A linear rail, size 25, 23 mm wide and 280 mm long, hangs under a gripper's beam and guides a carton clamp. It has five M6 screws, 60 mm apart and centred on its length, whose tips reach 12 mm beyond the rail's foot. The beam is a 50 mm wide steel tube with only 3 mm of wall, and it bows when the frame is welded. It has clearance holes for the screw tips.

Give the rail a straight seat that holds its screws. The clamp presses 400 mm below its cylinder, which pulls one guide carriage off the beam with up to 3.7 kN. Each gripper has four such seats, in two pairs that must be parallel. That makes 800 a year.

A 3 mm wall holds three turns of an M6 thread and can't be milled flat, so the rail gets a strip of its own. It is S235 flat bar, 30 mm wide and 280 mm long, welded to the tube.

The strip is sawn thicker than needed and faced to 8 mm only after the frame is welded, together with the other seats. That removes the bow and makes the pairs parallel in one setting.

Eight millimetres give each M6 eight turns. Such a thread strips at roughly 24 kN, so even one screw would hold the 3.7 kN pull. The holes are tapped right through, and the tips pass on into the beam.

At 30 mm the strip shows 3.5 mm beyond each side of the rail, and leaves 10 mm of tube on each side for the weld.

CAD program (FreeCAD, mm):

```python
"""Short rail bed."""

import FreeCAD as App
import Part
from FreeCAD import Vector

Y = Vector(0, 1, 0)
rail_pitch = 60
short_rail = 280
bed_w = 30
bed_t = 8


def rail_holes(length):
    count = int(length // rail_pitch) + 1
    return [length / 2 + (k - (count - 1) / 2) * rail_pitch for k in range(count)]


bar = Part.makeBox(bed_w, bed_t, short_rail, Vector(-bed_w / 2, -bed_t / 2, 0))
taps = [Part.makeCylinder(6 / 2, bed_t + 2, Vector(0, -bed_t / 2 - 1, z), Y) for z in rail_holes(short_rail)]

result = bar.cut(taps)
Part.show(result)
```
